A mower's engine turns a generator by an XPZ belt, and this pulley sits on the engine's crankshaft. The shaft is 25 mm in diameter with an 8 x 7 mm key, and has a 30 mm shoulder that serves as datum. The belt's middle plane lies 17 mm below the shoulder. The cutter's 44 mm wide adapter presses against the pulley's lower face, 25 mm below the shoulder, drawn up by an M10 bolt. At 3,300 rpm the generator must run at about 4,700 rpm on its pulley of 60 mm pitch diameter, and takes up to 1,500 W. The support above the belt lies 2 mm higher than the shoulder. It runs in a dusty tunnel; 500 a year are needed.

The speeds set the pitch diameter: 60 × 4,700 / 3,300 = 85 mm. At 1,500 W the torque is only 4.3 N m, so the key is lightly loaded. The clamping between shoulder and adapter matters more, and C45 bar takes it.

The total length is 25 mm, to fill the space between them. The grooved part is 16 mm wide, with its middle 8 mm from the lower face, which puts the belt in its plane. Above it a hub of 42 mm diameter reaches the shoulder, and the wide rim stays 11 mm below the support.

Groove and bore are turned in one chucking, so the belt runs true; then the keyway is broached. The groove's flanks enclose 38°, as in standard SPZ grooves above 80 mm pitch diameter. The 34° of smaller pulleys would be 4° too narrow here, and the belt would bear and wear at its upper edges. The mouth is 8.5 + 4 × tan 19° = 9.9 mm wide, which keeps the groove 8.5 mm wide at the pitch diameter, 2 mm below the rim. The belt's seating still needs a check before release.

The part in CadQuery (millimetres):

```python
"""Crank pulley. Its lower face lies on z = 0; the shaft's shoulder, the datum, is above it at z = 25."""

import math
import cadquery as cq

SHAFT_D = 25
KEY_W = 8
KEY_WAY = 3.3
PULLEY_D = 85
V_TOP = 9.9
V_PITCH = 2
V_ANGLE = 38  # SPZ above 80 mm pitch diameter
V_DEPTH = 11
SHEAVE_W = 16
PULLEY_L, PULLEY_HUB = 25, 42


def keyed_bore(low, high):
    """A 25 H7 bore with its DIN 6885 keyway toward +x and a lead-in at each end."""
    r = SHAFT_D / 2
    keyway = (
        cq.Workplane("XY", origin=(0, 0, low))
        .box(r + KEY_WAY, KEY_W, high - low, centered=(False, True, False))
    )
    return (
        cq.Workplane("XZ")
        .polyline([(0, low), (r + 0.5, low), (r, low + 0.5), (r, high - 0.5), (r + 0.5, high), (0, high)])
        .close()
        .revolve(360, (0, 0), (0, 1))
        .union(keyway)
    )


def v_groove(pitch_d, middle):
    """Half section of the belt's groove."""
    top, flank = pitch_d / 2 + V_PITCH, V_DEPTH * math.tan(math.radians(V_ANGLE / 2))
    return [
        (top, middle - V_TOP / 2),
        (top - V_DEPTH, middle - V_TOP / 2 + flank),
        (top - V_DEPTH, middle + V_TOP / 2 - flank),
        (top, middle + V_TOP / 2),
    ]


top = PULLEY_D / 2 + V_PITCH
result = (
    cq.Workplane("XZ")
    .polyline([
        (0, 0),
        (top, 0),
        *v_groove(PULLEY_D, SHEAVE_W / 2),
        (top, SHEAVE_W),
        (PULLEY_HUB / 2, SHEAVE_W),
        (PULLEY_HUB / 2, PULLEY_L),
        (0, PULLEY_L),
    ])
    .close()
    .revolve(360, (0, 0), (0, 1))
    .cut(keyed_bore(0, PULLEY_L))
)
```
